- Keeps splashes and dust out of a robot's hull, between its steel rim and a flat aluminium lid that is taken off for service.
- Positions are from the hull's centre.
- The rim measures 580 × 364 mm outside and 516 × 300 inside. Its outer edges are rounded with a 4 mm radius along the sides.
- Six M5 screws hold the lid: four at ±125 lengthwise and ±162 across, two at ±273 on the centre line.
- Round each screw a metal disc, 14 mm across, keeps the lid 2 mm above the rim.
- Rim and lid are folded sheet, the rim is welded too, and both are powder coated, so the gap varies.
- It stays with the lid when that is lifted. 60 a year.

Sheet metal that is welded and folded never gives an even gap, so the seal must be soft and start thicker than the gap. I take closed-cell foam 3 mm thick. The discs stop the lid at 2 mm, which squeezes it by a third and no further, however hard the screws are turned.

It is one closed frame, cut by laser, with no joint to leak. Outside it measures 570 × 354 mm. That is 5 mm in from the rim's edge, so it lies on the flat and not on the rounded bend. Inside it is 518 × 302, 1 mm short of the rim's inner edge, which leaves a band 26 mm wide.

Six holes of 15 mm clear the discs by half a millimetre all round. At the side screws 3.5 mm of foam still runs past on the inside and 7.5 on the outside, so the seal is unbroken there. It is glued to the lid.

CAD program (FreeCAD, mm):

```python
"""Deck gasket."""

import FreeCAD as App
import Part
from FreeCAD import Vector

SIDES = (-1, 1)
HULL_L = 580
HULL_W = 364
HULL_FLANGE = 32
GASKET_T = 3
DECK_SPACER_D = 14
DECK_SIDE_SCREWS = [(x * 125, y * 162) for x in SIDES for y in SIDES]
DECK_END_SCREW = 273
DECK_SCREWS = DECK_SIDE_SCREWS + [(x * DECK_END_SCREW, 0) for x in SIDES]


def rounded_plate(length, width, radius):
    """Plate centred on the origin in x and y, with rounded upright edges."""
    plate = Part.makeBox(length, width, GASKET_T, Vector(-length / 2, -width / 2, 0))
    upright = [e for e in plate.Edges if abs(e.CenterOfMass.z - GASKET_T / 2) < 0.01]
    return plate.makeFillet(radius, upright)


outer = rounded_plate(HULL_L - 10, HULL_W - 10, 5)
opening = rounded_plate(HULL_L - 2 * HULL_FLANGE + 2, HULL_W - 2 * HULL_FLANGE + 2, 5)
holes = [Part.makeCylinder(DECK_SPACER_D / 2 + 0.5, GASKET_T, Vector(x, y, 0)) for x, y in DECK_SCREWS]
gasket = outer.cut([opening] + holes)

result = gasket
Part.show(result)
```
